- Joins a landing leg to the skid of a spraying drone.
- The skid is an 18 mm tube that passes right through. The ground is 13 mm below its axis, and this part must not touch it. The skid's walls are 1.5 mm. It carries two of these parts, 130 mm apart, and stands on rubber feet that begin 82 mm outward of each leg's axis.
- The leg is also an 18 mm tube, with 2 mm walls. It meets the skid at a right angle and ends 11.5 mm from the skid's axis.
- A 2.9 mm self-tapping screw goes into each tube from the same side: one level with the skid's axis, the other 30 mm up the leg.
- Landing pushes skid and leg together with up to 330 N.
- Mud, pesticide, 0 to 40 °C. Light, because it flies.
- 1,200 a year.

Two crossing sockets with thin walls would be slow to machine. At 1,200 a year a mould pays, so the part is moulded in glass-filled nylon, which is stiff and doesn't corrode.

The skid's sleeve is 24 mm across and 44 mm long. Its radius of 12 mm stays 1 mm off the ground while the skid is unloaded, but with feet that begin 82 mm from the legs it wouldn't in a hard landing. With 330 N on each leg, the aluminium skid (2,670 mm⁴, 69 GPa) would sag by 330 × 82² × (2 × 82 + 3 × 130) / (6 × 69,000 × 2,670) = 1.1 mm, even if the feet bear only at their inner ends, and their rubber gives too. So the sleeve would touch. Feet slid inward would still take the load mostly at their inner ends, where the 4 mm of rubber gives about 1 mm. So the designer of the skid's feet is asked for two things: to slide them 60 mm inward, up against the sleeves, and to add a foot of the same section, 86 mm long and about 30 g, between the two sleeves. Pressed in by 1 mm, the rubber lies 10 mm wide on the ground and is squeezed by a sixth on average. At 60 Shore A (about 4 MPa) it then carries 4 × 10 / 6 = 6.7 N per millimetre of length. The nearest 43 mm on each side of a leg alone carry 2 × 43 × 6.7 = 576 N, so with both changes 330 N won't bring the sleeve down to the ground. Until they are made, the sleeve does touch in a hard landing. The leg's socket is 23.5 mm across and rises 42 mm. Walls are 2.4 to 2.9 mm, but solid flanks between the leg's floor and the skid's bore would be about 6 mm thick. They would cool last, and could sink or hold voids. So each flank has a pocket up to 3.8 mm deep, which leaves 2.5 mm under the leg and follows the sleeve's 12 mm radius. About 4 mm is left beside the pocket's root, which still cools last. The mould's halves open that way, so the pockets need no side cores.

Three side cores form the bores. Each is 18.24 mm at its inner end and opens by half a degree a side, so the tubes are guided closely deep inside and the cores still pull out.

The leg stands on a floor 2.4 mm thick above the skid. Its end has about 100 mm², so 330 N presses with 3.3 MPa. The two 3.2 mm screw holes also lie the way the mould opens, so two fixed pins form them, with no more side cores and no drilling.

The part in build123d (millimetres):

```python
"""Skid tee."""

import math
from build123d import *

def tan(a):
    return math.tan(math.radians(a))


LEG_D = 18
LEG_SEAT = 11.5
FLANK_FLOOR = 2.5  # nylon left under the leg, above the pockets in the flanks
TEE_D, TEE_L, TEE_H, TEE_SCREW_Z, CORE_DRAFT = 23.5, 44, 42, 30, 0.5
X, Y, Z = Vector(1, 0, 0), Vector(0, 1, 0), Vector(0, 0, 1)


def peg(at, way, d, length, mode=Mode.ADD):
    add(Solid.make_cylinder(d / 2, length, Plane(origin=at, z_dir=way)), mode=mode)


def bore(at, way, d, depth):
    peg(at, way, d, depth, Mode.SUBTRACT)


def tee_body():
    with BuildPart(mode=Mode.PRIVATE) as body:
        peg((0, -TEE_L / 2, 0), Y, TEE_D + 0.5, TEE_L)
        peg((0, 0, LEG_SEAT - FLANK_FLOOR), Z, TEE_D, TEE_H - LEG_SEAT + FLANK_FLOOR)  # it overhangs the sleeve, which forms the pockets
    return body.part


def tee_cores(past=0):
    """The three drafted bores."""
    r = LEG_D / 2 + 0.12
    return [Solid.make_cone(r, r + (length + past) * tan(CORE_DRAFT), length + past, Plane(origin=at, z_dir=way))
            for at, way, length in (((0, 0, 0), Y, TEE_L / 2), ((0, 0, 0), -Y, TEE_L / 2), ((0, 0, LEG_SEAT), Z, TEE_H - LEG_SEAT))]


with BuildPart() as tee:
    add(tee_body())
    for core in tee_cores(1):
        add(core, mode=Mode.SUBTRACT)
    for z in (0, TEE_SCREW_Z):
        bore((0, 0, z), X, 3.2, TEE_D)

result = tee.part
```
